- Holds an inductive switch on a robot track's carriage, so that it can be set and replaced from above.
- Datum: nominal switch axis (x along the track) and deck top (z = 0).
- The switch has an M12 x 1 barrel, 55 mm long, and a thin lock nut. Its face must hang 41 mm below the deck's top, 4 mm over a fixed cam.
- The barrel passes through a 25 mm hole in the deck.
- The deck offers M6 threads at x = 30 and 58.
- The switching point must be adjustable by at least 5 mm either way in x.
- A fixed cover's edge passes 13 mm to one side of the axis.
- Light vibration, dust; 120 a year.

Two settings are needed: where the switch acts along the track, and its gap to the cam. Slots give the first and the barrel's own thread gives the second.

The plate is laser-cut from 6 mm S235, 90 x 22 mm. Its half-width of 11 mm keeps 2 mm from the passing cover. A hole at the datum is tapped M12 x 1, so one turn of the switch changes the gap by 1 mm, and the thin nut then locks it.

Two slots, 6.6 mm wide, let the plate slide 6 mm either way on its M6 screws. The 12 mm barrel has 6.5 mm of room all round in the deck's hole, so it stays clear over the whole range. With both screws out, the plate and switch lift off together, and nothing has to be reached from below.

The part in FreeCAD (millimetres):

```python
"""Switch plate."""

import FreeCAD as App
import Part
from FreeCAD import Vector

CLEAR = {4: 4.5, 6: 6.6, 8: 9, 10: 11, 12: 13.5, 16: 17.5}  # ISO 273 clearance holes
SWITCH_D = 12
SLIDE_L, SLIDE_W, SLIDE_T, SLIDE_TAIL, SLIDE_SLOT_X, SLIDE_PLAY = 90, 22, 6, 14, (30, 58), 6  # the slotted plate that sets a switch from above


def slot(x, play, width, height):
    r = width / 2
    x0, x1 = x - play, x + play
    wire = Part.Wire([
        Part.LineSegment(Vector(x0, -r, 0), Vector(x1, -r, 0)).toShape(),
        Part.Arc(Vector(x1, -r, 0), Vector(x1 + r, 0, 0), Vector(x1, r, 0)).toShape(),
        Part.LineSegment(Vector(x1, r, 0), Vector(x0, r, 0)).toShape(),
        Part.Arc(Vector(x0, r, 0), Vector(x0 - r, 0, 0), Vector(x0, -r, 0)).toShape(),
    ])
    return Part.Face(wire).extrude(Vector(0, 0, height))


plate = Part.makeBox(SLIDE_L, SLIDE_W, SLIDE_T, Vector(-SLIDE_TAIL, -SLIDE_W / 2, 0))
plate = plate.makeFillet(3, [e for e in plate.Edges if e.BoundBox.ZLength > SLIDE_T / 2])
for x in SLIDE_SLOT_X:
    plate = plate.cut(slot(x, SLIDE_PLAY, CLEAR[6], SLIDE_T))
plate = plate.cut(Part.makeCylinder(SWITCH_D / 2, SLIDE_T))

result = plate
Part.show(result)
```
